One piece is to carry the video antenna and the positioning module at the tail of a racing quadcopter. Datum: midway between the feet of two standoffs, which are 5 mm across, 25 mm high and at x = ±13.5; y points aft.

- Antenna socket: its axis starts at y = 11.2, z = 19.1 and leans back 34 degrees. The flange is 16 x 5.7 mm with M2 threads 12.2 mm apart. Its lead's small plug must pass through.
- Module: 18 x 18 x 6 mm, facing up and back behind the socket. Its own plug is underneath, in the half nearest the antenna.
- A receiver 12 mm wide lies on a capacitor between the standoffs. Together they reach z = 13.2 and y = 9.
- Propellers of 51 mm radius turn at (±57.5, 40), from z = 19 up.

In a crash the antenna pulls with 4 N, 38 mm above its flange. Outdoors, 300 a year.

An antenna on a long stem can break if its mount does not yield, so this is soft TPU, moulded in one piece. Two sleeves with 4.8 mm bores stretch over the 5 mm standoffs and hold it without screws.

A 4 mm deck leans back 34 degrees and bridges the receiver. The crash moment on it is 4 × 38 = 152 N mm. Wings join the deck to the sleeves, and each is cored from below. The deck has a 7 mm hole for the socket's neck and the lead's plug, and two 2.2 mm holes 12.2 mm apart. These three are drilled after moulding, because they lie square to the sloping deck and not along the mould's pull.

The module's pocket is 17.8 mm square, so it grips the 18 mm module, and 5.6 mm deep. Its front half has no floor, which leaves room for the plug. The pocket's front wall is upright, so the two-plate tool opens along the sleeves.

The model, in build123d:

```python
"""Tail mount. Origin: midway between the feet of its sleeves."""

import math
from build123d import *

ARM_T = 4
BOTTOM_T = 2
GUARD_T = 1.5
PAD_T = 3
POST_X = 13.5
POST_Y = 23.5
POST_L = 25
M2_CLEAR = 2.2
Z_BOTTOM = PAD_T  # places and heights here are the whole frame's, but FLOOR_FROM and the names in _S run down the deck from the socket's axis; the mount's origin lies at the frame's y = POST_Y, z = Z_POST
Z_ARM = Z_BOTTOM + BOTTOM_T
Z_GUARD = Z_ARM + ARM_T
Z_POST = Z_GUARD + GUARD_T
SLEEVE_D, SLEEVE_BORE, SLEEVE_L, SLEEVE_LEAD = 7.9, 4.8, POST_L, 0.4  # the soft sleeves are stretched over the standoffs
DECK_Y, DECK_Z, DECK_LEAN, DECK_T, ARCH_R, ARCH_ROUND = 34.7, 29.6, 34, 4, 9.5, 1.2
DECK_HOLE, DECK_HOLE_S = 7, -1.4  # for the socket's neck and its pigtail's plug
GPS_S = 15.1
POCKET_W, POCKET_DEPTH, POCKET_WALL, POCKET_FLOOR = 17.8, 5.6, 1.6, 1.2  # the soft pocket grips the module
POCKET_PAD, POCKET_PAD_S = 0.9, 19.5
FLOOR_FROM = 15.2  # ahead of this the pocket is open below, for the module's socket and plug
WING_PLAN = [(10.4, 23.5), (16.6, 25.4), (15, 33.2), (13, 33.8), (10.4, 45), (8.8, 45), (8.8, 30)]
WING_SIDE = [(23.5, 15), (23.5, 30.8), (31, 30.8), (45, 21.8), (45, 15)]
WING_BEVEL = 1.5
WING_CORE_AT, WING_CORE_D, WING_CORE_L = (12.2, 30), (3.8, 3), 13  # the wing is cored from below
FLANGE_HOLES = 12.2
UP = (Align.CENTER, Align.CENTER, Align.MIN)


def outline(points, radius=0):
    with BuildSketch() as shape:
        with BuildLine():
            Polyline(*points, close=True)
        make_face()
        if radius:
            fillet(shape.vertices(), radius)
    return shape.sketch


def lathe(points):
    """A section in r and z, to be revolved about z."""
    return Plane.XZ * outline(points)


def sleeve_bore():
    r = SLEEVE_BORE / 2
    with BuildPart() as bore:
        revolve(lathe([(0, 0), (r + SLEEVE_LEAD, 0), (r, SLEEVE_LEAD), (r, SLEEVE_L), (0, SLEEVE_L)]), Axis.Z)
    return bore.part


def deck(y=0, z=0):
    """The tail mount's sloping face, for an origin at y and z of the frame."""
    lean = math.radians(DECK_LEAN)
    return Plane((0, DECK_Y - y, DECK_Z - z), x_dir=(1, 0, 0), z_dir=(0, math.sin(lean), math.cos(lean)))


def wing_core():
    with BuildPart() as core:
        with Locations((WING_CORE_AT[0], WING_CORE_AT[1] - POST_Y, WING_SIDE[0][1] - Z_POST)):
            Cone(WING_CORE_D[0] / 2, WING_CORE_D[1] / 2, WING_CORE_L, align=UP)
    return core.part


face, box, deep = deck(POST_Y, Z_POST), POCKET_W + 2 * POCKET_WALL, POCKET_DEPTH + POCKET_FLOOR
start, end, plumb = GPS_S - box / 2, GPS_S + box / 2, math.tan(math.radians(DECK_LEAN))
across = Plane(face.origin, x_dir=face.y_dir, z_dir=(1, 0, 0))  # s, and the height over the deck
with BuildPart() as wing:
    extrude(outline([(x, y - POST_Y) for x, y in WING_PLAN]), amount=SLEEVE_L, dir=(0, 0, 1))
    extrude(Plane.YZ * outline([(y - POST_Y, z - Z_POST) for y, z in WING_SIDE]), amount=2 * POST_X, both=True, mode=Mode.INTERSECT)
    shoulder, flank = Vector(WING_PLAN[1][0], WING_PLAN[1][1] - POST_Y, WING_SIDE[1][1] - Z_POST - WING_BEVEL), Vector(WING_PLAN[2]) - Vector(WING_PLAN[1])
    split(bisect_by=Plane(shoulder, z_dir=flank.normalized().rotate(Axis.Z, -90) + Vector(0, 0, 1)), keep=Keep.BOTTOM)
    add(wing_core(), mode=Mode.SUBTRACT)
with BuildPart() as mount:
    with BuildSketch(face):
        with BuildLine():
            foot = Vector(box / 2, start)
            spring = foot.normalized().rotate(Axis.Z, -math.degrees(math.acos(ARCH_R / foot.length))) * ARCH_R
            arch = ThreePointArc((-spring.X, spring.Y), (0, -ARCH_R), spring)
            Polyline(spring, foot, (-foot.X, foot.Y), arch @ 0)
        make_face()
    extrude(amount=DECK_T, dir=-face.z_dir)
    fillet(mount.edges().group_by(Axis(face.origin, face.z_dir))[-1].sort_by(Axis.Y)[:-1], ARCH_ROUND)
    # The front of the pocket and of its side pads is plumb, so that the mould draws
    extrude(across * outline([(start, 0), (end, 0), (end, -deep), (start, -deep), (start - (deep - DECK_T) * plumb, -DECK_T), (start, -DECK_T)]), amount=box / 2, both=True)
    extrude(across * outline([(POCKET_PAD_S - deep * plumb / 2, 0), (end, 0), (end, -deep), (POCKET_PAD_S + deep * plumb / 2, -deep)]), amount=box / 2 + POCKET_PAD, both=True)
    add([wing.part, wing.part.mirror(Plane.YZ)])
    with BuildSketch(face) as pocket:
        with Locations((0, GPS_S)):
            RectangleRounded(POCKET_W, POCKET_W, 1)  # seat of an 18 x 18 positioning module
    extrude(amount=-POCKET_DEPTH, mode=Mode.SUBTRACT)
    with BuildSketch(face):
        add(pocket.sketch_local)
        split(bisect_by=Plane.ZX.offset(FLOOR_FROM), keep=Keep.BOTTOM)
    extrude(amount=deep, dir=-face.z_dir, mode=Mode.SUBTRACT)
    with BuildSketch(face):  # seat of a two-hole SMA flange
        with Locations((0, DECK_HOLE_S)):
            Circle(DECK_HOLE / 2)
        with GridLocations(FLANGE_HOLES, 0, 2, 1):
            Circle(M2_CLEAR / 2)
    extrude(amount=-DECK_T, mode=Mode.SUBTRACT)
    with GridLocations(2 * POST_X, 0, 2, 1):
        Cylinder(SLEEVE_D / 2, SLEEVE_L, align=UP)
        add(sleeve_bore(), mode=Mode.SUBTRACT)

result = mount.part
```
